- 100,000 a year are needed of this small suction cup, which picks light plastic parts from a moulding machine.
- It lands on flat spots only 12.5 mm across, sloping up to 10 degrees.
- It carries 0.12 kg at 60 kPa below ambient and draws it up 2 mm by its own movement.
- It fits by hand on an adapter with a flat shoulder, the datum. On the same axis below follow a stem, 9.2 mm in diameter, from 0 to 3.5 mm, and a square-backed head, 11.5 mm in diameter, from 3.5 to 7 mm. A 2.5 mm air bore runs through both.
- It may reach 22 mm below the datum and be 20 mm in diameter.
- Parts are at up to 60 °C, and release oil gets on everything.
- A stuck part must not pull the cup off its adapter.

The adapter's head alone is 11.5 mm wide, while on the landing spot even an 11 mm lip has only 0.75 mm to spare all round. So the cup has two widths. A 17.5 mm neck puts 3 mm of rubber round the head's pocket, and a 6.5 mm stem leads down to bellows 11.4 mm across. The stem's 4.6 mm throat is wider than the adapter's air bore.

Pull is scarce at this size. The vacuum draws the bellows up on about their mean diameter, 7.1 mm between the 5.1 mm waist bore and the 9.1 mm chamber: 39.6 mm² x 0.06 MPa = 2.4 N. The load takes 1.2 N of that, and only the other 1.2 N is left to fold the rubber. Both cones are therefore 0.8 mm thick, and the chamber follows the fold out to leave a 1.2 mm hinge. Whether it lifts the full load by 2 mm has to be tested.

The cup is compression moulded in nitrile, for the oil. The waist has to stretch 78% to come off the core, which a soft grade allows. The 8.5 mm collar snaps behind the adapter's head, so the hold doesn't rest on friction alone.

CAD program (CadQuery, mm):

```python
"""Cup 10."""

from math import cos, radians, sin, tan
import cadquery as cq

LIP_EDGE = 0.5  # thickness of the lip at its rim
LIP_WALL = 0.85  # just inside the flat ring that meets the work first; a thinner lip would not fill
NECK_EDGE_R = 0.5
BORE_R = 0.5  # every edge of the bore; at the mouth it leads the adapter in
COLLAR_SLOPE = 15  # back of the socket's collar: it catches the adapter's head, yet rides over the mould's pin
POCKET_R = 1  # where that slope meets the pocket's wall


class Socket:
    """The neck's bore: a collar that stretches over the adapter's stem, and behind it a pocket for the head."""
    mouth_d = 8.5
    collar_length = 3.5
    pocket_d = 11.5
    depth = 7  # from the neck face to the pocket's floor


class Cup:
    """One size of cup. Its axis is z, every z is a height above the lip, and angles rise from the lip's plane."""
    height = 19.8
    neck_d = 17.5
    neck_length = 9
    groove_r = 1.5  # root of the upper cone
    upper_angle = 38
    fold_d = 11.4
    fold_z = 4
    fold_r = 0.7
    lower_angle = 24
    waist_r = 0.5
    waist_bore = 5.1
    lip_d = 11
    lip_angle = 34  # back of the lip
    seal_angle = 33  # sealing face: flatter, so that the lip thins toward its rim
    socket = Socket
    throat_d = 4.6  # from the socket into the chamber
    upper_wall = 0.8
    lower_wall = 0.8
    chamber_r = 0.3  # inside the fold, where the wall is the bellows' hinge
    shoulder_angle = 24
    shoulder_r = 1.5
    stem_d = 6.5  # plain length between shoulder and bellows


def cone(r, z, angle, offset=0):
    """A face of the wall's section: a line through (r, z) at an angle, moved to its left by offset."""
    way = cq.Vector(cos(radians(angle)), sin(radians(angle)))
    return cq.Vector(r, z) + cq.Vector(-way.y, way.x) * offset, way


def cylinder(d):
    return cone(d / 2, 0, 90)


def flat(z):
    return cone(0, z, 0)


def corner(first, second):
    """Where two faces meet: x is the radius, y the height."""
    (p, u), (q, v) = first, second
    return p + u * ((q - p).cross(v).z / u.cross(v).z)


def lower_cone(c, depth=0):
    return cone(c.fold_d / 2 - c.fold_r, c.fold_z, c.lower_angle, depth - c.fold_r)


def upper_cone(c, depth=0):
    return cone(c.fold_d / 2 - c.fold_r, c.fold_z, -c.upper_angle, c.fold_r - depth)


def outside(c):
    """Faces from the lip's rim up to the neck, each with the radius that blends it into the next."""
    return [
        (cylinder(c.lip_d), 0),
        (cone(c.lip_d / 2, LIP_EDGE, -c.lip_angle), c.waist_r),
        (lower_cone(c), c.fold_r),
        (upper_cone(c), c.groove_r),
        (cylinder(c.stem_d), c.groove_r),
        (cone(c.neck_d / 2, c.height - c.neck_length, c.shoulder_angle), c.shoulder_r),
        (cylinder(c.neck_d), NECK_EDGE_R),
    ]


def inside(c):
    """Faces from the neck face down the stepped bore, round the chamber and out along the sealing face."""
    land = (LIP_WALL - LIP_EDGE * cos(radians(c.lip_angle))) / sin(radians(c.lip_angle))
    s = c.socket
    return [
        (flat(c.height), BORE_R),
        (cylinder(s.mouth_d), BORE_R),
        (cone(s.mouth_d / 2, c.height - s.collar_length, -COLLAR_SLOPE), POCKET_R),
        (cylinder(s.pocket_d), BORE_R),
        (flat(c.height - s.depth), BORE_R),
        (cylinder(c.throat_d), BORE_R),
        (upper_cone(c, c.upper_wall), c.chamber_r),
        (lower_cone(c, c.lower_wall), BORE_R),
        (cylinder(c.waist_bore), BORE_R),
        (cone(c.lip_d / 2 - land, 0, -c.seal_angle), 0),
        (flat(0), 0),
    ]


faces, radii = zip(*outside(Cup), *inside(Cup))
corners = [corner(face, following) for face, following in zip(faces, faces[1:] + faces[:1])]

# the section starts at the lip's sharp outer edge
section = cq.Workplane("XZ").moveTo(corners[-1].x, corners[-1].y)
for before, point, after, radius in zip(corners[-1:] + corners, corners, corners[1:], radii):
    if radius:
        back = (before - point).normalized()
        ahead = (after - point).normalized()
        reach = radius / tan(back.getAngle(ahead) / 2)
        start = point + back * reach
        end = point + ahead * reach
        section = section.lineTo(start.x, start.y).tangentArcPoint((end.x, end.y), relative=False)
    else:
        section = section.lineTo(point.x, point.y)

result = section.close().revolve(360, (0, 0, 0), (0, 1, 0))
```
